- Two chain legs hang from a lifting beam through this part. It swings on a removable pin.
- Datum: the pin's axis, at the beam's mid-plane. The beam is 12 mm thick plus paint; its lower edge is 13 mm below the axis.
- Pin: 10 mm in diameter, 35 mm long under a 15 mm collar, the last 10.7 mm threaded M10 × 1.5. No thread may lie in the gap between this part and the beam.
- Chains: the two top links, of 8 mm wire, hang side by side. They arrive welded shut, with openings 19 mm wide, or 18.4 mm at the weld bead.
- A hanger moves along the beam up to this part, so keep within 20 mm of the axis lengthwise.
- Load: 7.9 kN, shared by both chains; 1.5 times that without lasting bend.
- Height is short. Damp, oily workshop. 20,000 a year.

The jaw must be narrow for the beam, yet two 8 mm wires need 16 mm side by side. Straight legs, 24 mm apart on centre, would leave only 15.5 mm. The bow therefore widens below the jaw to 21.5 mm inside.

- **Bow.** It is round, 8.5 mm thick. Half the load on an 8 mm lever gives 3.94 kN × 8 mm = 32 N m, up to about 520 MPa. That calls for 42CrMo4, quenched and tempered to 37 HRC.
- **Eyes.** At 17 mm across they pass through the closed links. The jaw is 14 mm wide at the pin, which clears the painted beam.
- **Pin holes.** One eye is drilled 10.5 mm, the other tapped M10. The tapping starts 0.8 mm inside its eye, so the pin's thread stays out of the jaw.
- **Making.** It is drop forged flat, with one parting plane through the bow. The round section releases by itself, and the eyes' faces have 8° of draft. Both eyes are drilled from one side, so they line up. Zinc, baked after plating, keeps off rust.

The model, in CadQuery:

```python
"""Shackle."""

from math import acos, cos, radians, sin, tan
import cadquery as cq

BOW_D = 8.5
BOW_DROP = 25
LUG_D = 17
PIN_D = 10
BOW_R, LUG_Y, WAIST_R = 15, 12, 15
LUG_T, LUG_DRAFT, PIN_HOLE, TAPPED_Y = 11.5, 8, 10.5, 7.8
PIN_L = 35
WAIST_ANGLE = acos((LUG_Y + WAIST_R) / (BOW_R + WAIST_R))
WAIST_DROP = BOW_DROP - (BOW_R + WAIST_R) * sin(WAIST_ANGLE)
drilled = True

rim = LUG_T / 2 - LUG_D / 2 * tan(radians(LUG_DRAFT))
crown_y = BOW_R * cos(WAIST_ANGLE)
crown_z = BOW_R * sin(WAIST_ANGLE) - BOW_DROP

bow = (
    cq.Workplane("YZ")
    .moveTo(-LUG_Y, 0)
    .lineTo(-LUG_Y, -WAIST_DROP)
    .tangentArcPoint((-crown_y, crown_z), relative=False)
    .threePointArc((0, -BOW_DROP - BOW_R), (crown_y, crown_z))
    .tangentArcPoint((LUG_Y, -WAIST_DROP), relative=False)
    .lineTo(LUG_Y, 0)
    .wire()
)
shackle = cq.Workplane("XY", origin=(0, -LUG_Y, 0)).circle(BOW_D / 2).sweep(bow)

lug_profile = (
    cq.Sketch()
    .polygon([
        (0, -LUG_T / 2),
        (LUG_D / 2, -rim),
        (LUG_D / 2, rim),
        (0, LUG_T / 2),
        (0, -LUG_T / 2),
    ])
    .vertices(">X")
    .fillet(2.5)
)
lug = cq.Workplane("XY").placeSketch(lug_profile).revolve(360, (0, 0, 0), (0, 1, 0))
shackle = shackle.union(lug.translate((0, -LUG_Y, 0))).union(lug.translate((0, LUG_Y, 0)))

if drilled:
    shackle = shackle.cut(cq.Workplane("XZ").circle(PIN_D / 2).extrude(2 * LUG_Y))
    shackle = shackle.cut(
        cq.Workplane("XZ", origin=(0, -TAPPED_Y, 0)).circle(PIN_HOLE / 2).extrude(-PIN_L)
    )

result = shackle
```
